- Turns a motor's drive through a right angle and passes it to the next gear.
- Datum: this gear's pin axis, and the motor axis, which crosses it at y 0.
- Input: pinion of 8 teeth, module 0.5, 20 degrees, shifted 0.4; tips 5.3 mm across, root 3.15; it lies 4.1 to 9.1 mm from the pin axis. Ratio about 1 to 3.
- Output: spur gear of 28 teeth, module 0.5, 9.15 mm away, from y 4.6 to 6.75. This part needs 8 teeth there.
- Pin: 1.5 mm steel, fixed. End faces of the case at y -1 and 6.9.
- A fixed post, 5 mm from the axis toward the motor, ends at y 4.15.
- Room: 6.5 mm radius.
- About 3,300 rpm free; 5.5 mN m at stall. Greased.
- The case may bring the motor 0.1 mm closer.
- Make 100,000 a year.

Twenty-two face teeth on a 12.4 mm disc give 2.75 to 1 and stay inside the 6.5 mm room. They stand only between 5.25 and 6.15 mm radius, where a straight pinion can mesh properly. Each section is the rack that the pinion rolls on there, so the flanks lean more toward the rim.

If the case brings the motor closer, a tight mesh would jam. I take 0.12 mm off each tooth's thickness and keep the tips at y 1.7, 0.12 mm clear of the pinion's root.

The mesh pushes the gear away from the motor, on one side only, so it tends to tip. Its back lies at y 4.1, 0.05 mm from the fixed post, and its end is 0.05 mm from the case.

The second pinion, eight teeth, is moulded on in one piece, which saves a joint that would have to carry the torque. Acetal runs directly on the pin with 0.15 mm of play. A slim hub toward the motor side lengthens the bearing to 7.0 mm between the bore's lead-ins.

CAD program (build123d, mm):

```python
"""Crown gear. z runs along the pin and is the brief's y; z = 0 lies on the motor axis."""

import math
from build123d import *

DRAFT = 1  # walls
RIB_DRAFT = 0.6  # ribs, posts and long bores
CORNER_R = 0.6  # inside corners between walls
MODULE, PRESSURE_ANGLE, THINNING, WHEEL_ADDENDUM = 0.5, 20, 0.05, 0.6
PINION_TEETH = 8
PINION_SHIFT = 0.4
PINION_TIP_D = 5.3
PINION_ROOT_D = 2.9
CROWN_TEETH = 22
CROWN_R, CROWN_TOOTH_R, CROWN_LEVELS = 6.2, (5.25, 5.5, 5.8, 6.15), (1.7, 2.75, 4.1)  # the teeth's sections; tip, root and back from the motor axis
CROWN_THINNING = 0.12  # off each face tooth: all of the backlash to the motor's pinion
CROWN_PLAY = 0.05
GEAR_HUB_D = 3.8
GEAR_PLAY = 0.15
PIN_D = 1.5
PIN_PLAY = 0.15
CASE_WALL = 1.1
CASE_DEEP = 8.5
CASE_SHALLOW = -4.4
PIN_SEAT = -1
THRUST_H = 0.5


def lean(height, draft=DRAFT):
    return abs(height) * math.tan(math.radians(draft))


def polar(centre, radius, angle):
    return centre[0] + radius * math.cos(math.radians(angle)), centre[1] + radius * math.sin(math.radians(angle))


def pegs(spots, d, root, end, draft=RIB_DRAFT, along="z", mode=Mode.ADD):
    """Round posts or holes along z (spots in the plan) or y (spots in the side view): d across at the end, wider toward the root."""
    long, way = abs(end - root), math.copysign(1, end - root)
    planes = [Plane((a, b, root), z_dir=(0, 0, way)) if along == "z" else Plane((a, root, b), z_dir=(0, way, 0)) for a, b in spots]
    add([Solid.make_cone(d / 2 + lean(long, draft), d / 2, long, p) if draft else Solid.make_cylinder(d / 2, long, p) for p in planes], mode=mode)


def outline(points, plane, rounded=()):
    """rounded: the points that are inside corners."""
    with BuildSketch(plane) as sketch:
        with BuildLine():
            Polyline(*points, close=True)
        make_face()
        if rounded:
            fillet([vertices().sort_by_distance((*point, 0))[0] for point in rounded], CORNER_R)
    return sketch.sketch


def turned(points, mode=Mode.ADD, rounded=()):
    revolve(outline(points, Plane.XZ, rounded), Axis.Z, mode=mode)


CASE_INSIDE = CASE_SHALLOW + CASE_WALL, CASE_DEEP - CASE_WALL
THRUST_FACE = CASE_INSIDE[1] - THRUST_H
CROWN_ENDS = PIN_SEAT + 2 * GEAR_PLAY - CROWN_PLAY, THRUST_FACE - CROWN_PLAY


def tip_radius(teeth):
    return PINION_TIP_D / 2 if teeth == PINION_TEETH else MODULE * teeth / 2 + WHEEL_ADDENDUM


def base_radius(teeth):
    return MODULE * teeth / 2 * math.cos(math.radians(PRESSURE_ANGLE))


def half_tooth(teeth, r):
    """Half the angle that an involute tooth takes up at that radius."""
    shift, alpha, a = PINION_SHIFT * (teeth == PINION_TEETH), math.radians(PRESSURE_ANGLE), math.acos(min(base_radius(teeth) / r, 1))
    thick = MODULE * (math.pi / 2 + 2 * shift * math.tan(alpha)) - THINNING
    return math.degrees(thick / (MODULE * teeth) + math.tan(alpha) - alpha - math.tan(a) + a)


def spur_teeth(teeth, z0, z1, root_d=None):
    """Involute teeth, the first along +x."""
    root, tip = root_d / 2 if root_d else MODULE * (teeth / 2 - 1.25), tip_radius(teeth)
    start, step, foot_angle = max(base_radius(teeth), root), 360 / teeth, half_tooth(teeth, root)
    with BuildSketch(Plane.XY.offset(z0)) as wheel:
        with BuildLine():
            for k in range(teeth):
                flanks = [[polar((0, 0), r, k * step + s * half_tooth(teeth, r)) for r in (start, (start + tip) / 2, tip)] for s in (-1, 1)]
                feet = [polar((0, 0), root, k * step + a) for a in (-foot_angle, foot_angle, step - foot_angle)]
                for flank, foot in zip(flanks, feet):
                    ThreePointArc(*flank)
                    if start > root:
                        Line(foot, flank[0])
                Line(flanks[0][2], flanks[1][2])
                RadiusArc(feet[1], feet[2], -root)
        make_face()
    extrude(wheel.sketch, z1 - z0)


def face_tooth(r):
    """A crown tooth's section at that radius: the rack that the pinion rolls on there, whose flanks lean more toward the rim."""
    rolling = r * PINION_TEETH / CROWN_TEETH
    slope = math.tan(math.acos(base_radius(PINION_TEETH) / rolling))
    half = math.pi * r / CROWN_TEETH - rolling * math.radians(half_tooth(PINION_TEETH, rolling)) - CROWN_THINNING / 2
    tip, root = [(half + (level - rolling) * slope, level) for level in CROWN_LEVELS[:2]]
    return outline([(-tip[0], tip[1]), tip, root, (-root[0], root[1])], Plane.YZ.offset(r))


def bore(d, z0, z1):
    turned([(0, z0), (d / 2 + 0.2, z0), (d / 2, z0 + 0.3), (d / 2, z1 - 0.3), (d / 2 + 0.2, z1), (0, z1)], Mode.SUBTRACT)


_, root, back = CROWN_LEVELS
with BuildPart() as tooth:
    loft([face_tooth(r) for r in CROWN_TOOTH_R], ruled=True)
with BuildPart() as crown:
    pegs([(0, 0)], 2 * CROWN_R + 0.02, root, back, 0)
    with PolarLocations(0, CROWN_TEETH):
        add(tooth.part)
    pegs([(0, 0)], GEAR_HUB_D, root, CROWN_ENDS[0], DRAFT)
    spur_teeth(PINION_TEETH, back, CROWN_ENDS[1], PINION_ROOT_D)
    bore(PIN_D + PIN_PLAY, *CROWN_ENDS)

result = crown.part
```
